Eight drive carriers slide into the front of a server, side by side. This part frames them and stops each one at its right depth.

Datum: x from the centre, z from the chassis underside, y forward from the front of the drive cage.

Each carrier is 16 mm wide and the pitch is 17.4 mm, so the outer ones reach x ±68.9. What passes inward lies between z 3.2 and 81.3. On top, each carrier has a lip up to z 83.5, whose back must come to rest at y 1. A hand on the carrier's front can press it there with 45 N. The drive cage's roof ends at y 0, z 81.5 to 82.5, right across the bays. The cage also has M3 threads at x ±83, z 44, for flat screws with a small head, 4.6 mm across.

The air grilles beside it start at x ±73.3, and at ±88.3 between z 37.7 and 50.3. The lid is at z 86.5, and the chassis floor ends at y -1. It is seen from the aisle. 3,000 a year.

The carriers' stop has to lie exactly 1 mm in front of the drive cage, so a flat frame of 1 mm sheet does it without any fold. I blank it from galvanised steel and give it black powder, as it shows.

The window is 138.4 × 79 mm. That leaves 0.3 mm beside the outer carriers, and its top edge at z 81.5 lies 2 mm below the tops of the lips. The top strip is only 4.8 mm high and would bend on its own. It lies against the edge of the cage's roof, which takes the 45 N.

The side strips are 3.8 mm wide, too narrow for screws. An ear on each side, 12 mm high, reaches x ±88 and has a countersunk M3 hole. The outline keeps 0.3 mm from the grilles.

The model, in CadQuery:

```python
"""Bezel. The brief's y 0 is y 799 here; x and z are the same."""

import cadquery as cq

SIDES = (1, -1)
T = 1
M3_CLEAR = 3.2
FLAT_HEAD = 4.6
DEPTH = 800
HEIGHT = 87.5
CEILING = HEIGHT - T
RIM_TOP = CEILING - 0.2
BAYS = 8
BAY_PITCH = 17.4
CARRIER_HALF = 8
BAY_X = [BAY_PITCH * (3.5 - k) for k in range(BAYS)]
BAY_HALF = BAY_X[0] + CARRIER_HALF + 0.3
ROOF = 81.5
BEZEL_HALF, FRONT_MID = 73, 44

BEZEL_SCREWS = [(FRONT_MID, s * 83) for s in SIDES]  # (z, x)

bezel = (
    cq.Workplane("XZ", origin=(0, DEPTH, 0))
    .moveTo(0, RIM_TOP / 2)
    .rect(2 * BEZEL_HALF, RIM_TOP)
    .extrude(T)
    .moveTo(0, FRONT_MID)
    .rect(2 * 88, 2 * 6)
    .extrude(T)
    .moveTo(0, (2.5 + ROOF) / 2)
    .rect(2 * BAY_HALF, ROOF - 2.5)
    .cutBlind(T)
)

result = (
    bezel.copyWorkplane(cq.Workplane("ZX", origin=(0, DEPTH, 0)))
    .pushPoints(BEZEL_SCREWS)
    .cskHole(M3_CLEAR, FLAT_HEAD, 90)
)
```
